This part holds the mains vacuum fan in a dock and leads all of its exhaust out at the rear, away from the circuit boards. Datum: the fan's upright axis, and the top of the posts that carry the part (z 0).

- Three posts at a radius of 44 mm, at −45°, 45° and 135° from the x axis; 2.9 mm screws from above.
- Fan: 1.16 kg, 800 W, head 106 mm across, its top at z 101. It stands on a round rubber foot 40 mm across. A soft ring centres the head and needs at least 2 mm all round.
- A floor above lies on this part at z 106, held by four 2.9 mm screws at a radius of 64.5 mm, at 45° to the axes.
- Exhaust foam, 70 × 66 × 6 mm: its free face stands 56.4 mm behind the axis, centred at z 37. It wants a squeeze of about 2 mm.
- The fan's lead comes up 39 mm to the right of the axis; its plug needs a 16 mm hole. A slit rubber grommet, made for a 3.2 mm wall, then closes the hole round the lead.
- Free room: 61 mm ahead of the axis, 66 mm to the left.
- Runs of 20 s; flame rating V-0. One per dock, 100,000 a year.

I make it a closed cup, so the only way out for the air is the one I give it. Flame-retardant polypropylene suits a mains motor, and damps its hum better than a stiffer plastic would.

The cup is 117 mm across and 106 mm high, with walls and floor of 3.2 mm. Its bore of 110.6 mm leaves 2.3 mm round the fan's head for the soft ring. On the floor, a low rim of 40 mm bore keeps the rubber foot in place. Three holes take the screws into the posts, and a 16 mm hole passes the lead with its plug; the grommet then closes it, or air would blow down toward the boards.

The snout is 66 × 62 mm, so its edge lands inside the foam's outline. It ends 58.3 mm behind the axis and presses the foam by 1.9 mm, which seals the exhaust without a gasket. One slide forms it; the rest of the cup opens upward. Four ears at the rim have bosses 12.5 mm deep for the screws from above.

The part in FreeCAD (millimetres):

```python
"""Fan housing. A cup about the fan's axis; all its air leaves by a snout at the rear, and none reaches the boards.
The top of the posts, the brief's z 0, lies at z = 68 here."""

import FreeCAD as App
import Part
from FreeCAD import Vector
from math import cos, radians, sin, tan


def step(point, length, angle):
    """The place that lies a length from a point, at an angle from the first axis."""
    return (point[0] + length * cos(radians(angle)), point[1] + length * sin(radians(angle)))


DRAFT = 0.6
BOSS = 6.2
PILOT = 2.3
CLEAR = 3.2
DOCK_WALL = 3.2
SEAM_Z = 174
DOCK_FAN_AT, CUP_R, CUP_Z = (10, 244), 58.5, 68
CUP_POSTS = [step(DOCK_FAN_AT, 44, a) for a in (-45, 45, 135)]
CUP_EARS = [step(DOCK_FAN_AT, 64.5, 45 + 90 * k) for k in range(4)]
EXHAUST_SIZE = (66, 62)
EXHAUST_Z = 105
EXHAUST_Y = 302.3
FAN_LEAD = step(DOCK_FAN_AT, 39, 0)
FAN_LEAD_HOLE = 16


def pad(xs, ys, zs, r):
    """A drafted block, rib or pocket between two x, two y and two z."""
    (x0, x1), (y0, y1), (z0, z1) = xs, ys, zs
    d = abs(z1 - z0) * tan(radians(DRAFT))
    return Part.makeLoft([outline(xs, ys, z0, r), outline((x0 + d, x1 - d), (y0 + d, y1 - d), z1, r - d)], True, True)


def post(d, z0, z1, at=(0, 0), draft=DRAFT):
    """A drafted round that has its diameter at z0."""
    high = abs(z1 - z0)
    return Part.makeCone(d / 2, d / 2 - high * tan(radians(draft)), high, Vector(*at, z0), Vector(0, 0, z1 - z0))


def bore(d, z0, z1, at):
    """A straight hole."""
    return Part.makeCylinder(d / 2, z1 - z0, Vector(*at, z0))


def pilot(d, z0, z1, at):
    """The drafted hole in which a screw forms its thread, entered at z0."""
    return [post(d + 0.1, z0, z1, at), post(d + 0.7, z0, z0 + (0.36 if z1 > z0 else -0.36), at, 45)]


def outline(xs, ys, z, r):
    """A rectangle's wire at height z, with round corners."""
    (x0, x1), (y0, y1) = xs, ys
    corners = [(x1 - r, y0 + r, 270), (x1 - r, y1 - r, 0), (x0 + r, y1 - r, 90), (x0 + r, y0 + r, 180)]
    arcs = [Part.makeCircle(r, Vector(x, y, z), Vector(0, 0, 1), a, a + 90) for x, y, a in corners]
    edges = []
    for a, b in zip(arcs, arcs[1:] + arcs[:1]):
        edges += [a, Part.makeLine(a.Vertexes[-1].Point, b.Vertexes[0].Point)]
    return Part.Wire(edges)


def oblong(size, zs, r, grow=0):
    """A drafted block about the z axis with round corners."""
    x, y = size[0] / 2 + grow, size[1] / 2 + grow
    return pad((-x, x), (-y, y), zs, r + grow)


def facing_rear(x, y, z):
    """A frame whose z points to the rear and whose y points down."""
    return App.Placement(Vector(x, y, z), App.Rotation(Vector(1, 0, 0), -90))


def cup_room():
    return post(2 * (CUP_R - DOCK_WALL), SEAM_Z, CUP_Z + DOCK_WALL)


def local(points):
    return [(x - DOCK_FAN_AT[0], y - DOCK_FAN_AT[1]) for x, y in points]


floor, mouth = CUP_Z + DOCK_WALL, EXHAUST_Y - DOCK_FAN_AT[1]

cup = post(2 * CUP_R, SEAM_Z, CUP_Z)
ear = pad((CUP_R - 3, CUP_R + 11), (-6, 6), (SEAM_Z, SEAM_Z - DOCK_WALL), 1)
ears = [ear.rotated(Vector(0, 0, 0), Vector(0, 0, 1), 45 + 90 * k) for k in range(4)]
bosses = [post(BOSS + 0.3, SEAM_Z - DOCK_WALL, SEAM_Z - 12.5, at) for at in local(CUP_EARS)]
cup = cup.multiFuse(ears + bosses).removeSplitter()
for at in local(CUP_EARS):
    for hole in pilot(PILOT, SEAM_Z, SEAM_Z - 11, at):
        cup = cup.cut(hole)

rear = facing_rear(0, 0, EXHAUST_Z).toMatrix()
cup = cup.fuse(oblong(EXHAUST_SIZE, (mouth - 18, mouth), 4).transformed(rear)).removeSplitter()
cup = cup.cut(oblong(EXHAUST_SIZE, (mouth, mouth - 18), 4, -2.4).transformed(rear))
cup = cup.cut(cup_room())

profile = [(20, floor), (22, floor), (21.8, floor + 6), (20.2, floor + 6), (20, floor)]
ring = Part.Face(Part.makePolygon([Vector(r, 0, z) for r, z in profile]))
cup = cup.fuse(ring.revolve(Vector(0, 0, 0), Vector(0, 0, 1), 360)).removeSplitter()

for at in local([FAN_LEAD]):
    cup = cup.cut(bore(FAN_LEAD_HOLE, CUP_Z, floor, at))
for at in local(CUP_POSTS):
    cup = cup.cut(bore(CLEAR, CUP_Z, floor, at))

result = cup.removeSplitter()
Part.show(result)
```
